Twelve times a year we need a flat piece from which a drone's camera hangs on rubber dampers. It is screwed under the battery cradle and must come off from below with the camera still on it.

Datum: the hub axis, y along the aircraft.
- Dampers: four M3 studs from below at (±23.5, ±27), 5 mm long, with 2.4 mm nuts on top. The cradle has 7.5 mm holes for these nuts.
- Cradle: M3 threads, 4 mm deep, at (±14, ±46), for screws 5 mm long with heads 5.7 mm across and 1.65 mm high. Two 3 mm pegs, at (0, -44) and (5, 44), reach 1.5 mm down.
- Camera: 64 x 82 mm, centred, its top 1.5 mm below your underside.

The camera pulls down with 16 N in a hard landing. Every gram counts.

A flat plate with holes does the whole job, so it is laser-cut from 1.5 mm aluminium 5052, then tumbled and anodised. That thickness matches the pegs and leaves the studs 3.5 mm for their nuts.

The cradle screws lie beyond the camera's ends, which are at y = ±41. Their heads are taller than the 1.5 mm gap, so they could not sit above it; here they clear it by 2 mm and a key reaches them from below. The plate is therefore 100 mm long, and 56 mm wide to surround the studs.

A 34 x 74 mm window saves about 10 g and leaves side strips of 11 mm. Each damper pulls with 4 N, 19 mm from the screw line: 76 N mm / 2.85 mm³ = 27 MPa at a stud hole, low for this alloy.

The screw and stud holes are 3.4 mm. The two peg holes are 3.3 mm and offset, so the plate fits the cradle only one way round. They don't key the camera to the plate: the stud holes are symmetrical, and it can still be bolted on back to front. Before the nuts go on, see that the camera's front is at the end whose peg hole lies on the centre line, y = -44.

The model, in build123d:

```python
"""Camera carrier."""

from build123d import *

M3_CLEAR = 3.4
RUNNER_X = 14
DAMPER_AT = (23.5, 27)
CARRIER, CARRIER_ROUND, CARRIER_WINDOW = (56, 100, 1.5), 4, (34, 74)
CARRIER_SCREW, CARRIER_PEGS, CARRIER_PEG_D = (RUNNER_X, 46), ((0, -44), (5, 44)), 3  # its screws stand clear of the camera's ends


def four(x, y):
    return [(-x, -y), (x, -y), (x, y), (-x, y)]


CARRIER_HOLES = {M3_CLEAR: four(*DAMPER_AT) + four(*CARRIER_SCREW), CARRIER_PEG_D + 0.3: CARRIER_PEGS}

with BuildPart() as carrier:
    with BuildSketch():
        RectangleRounded(*CARRIER[:2], CARRIER_ROUND)
        RectangleRounded(*CARRIER_WINDOW, CARRIER_ROUND, mode=Mode.SUBTRACT)
        for d, places in CARRIER_HOLES.items():
            with Locations(*places):
                Circle(d / 2, mode=Mode.SUBTRACT)
    extrude(amount=CARRIER[2])

result = carrier.part
```
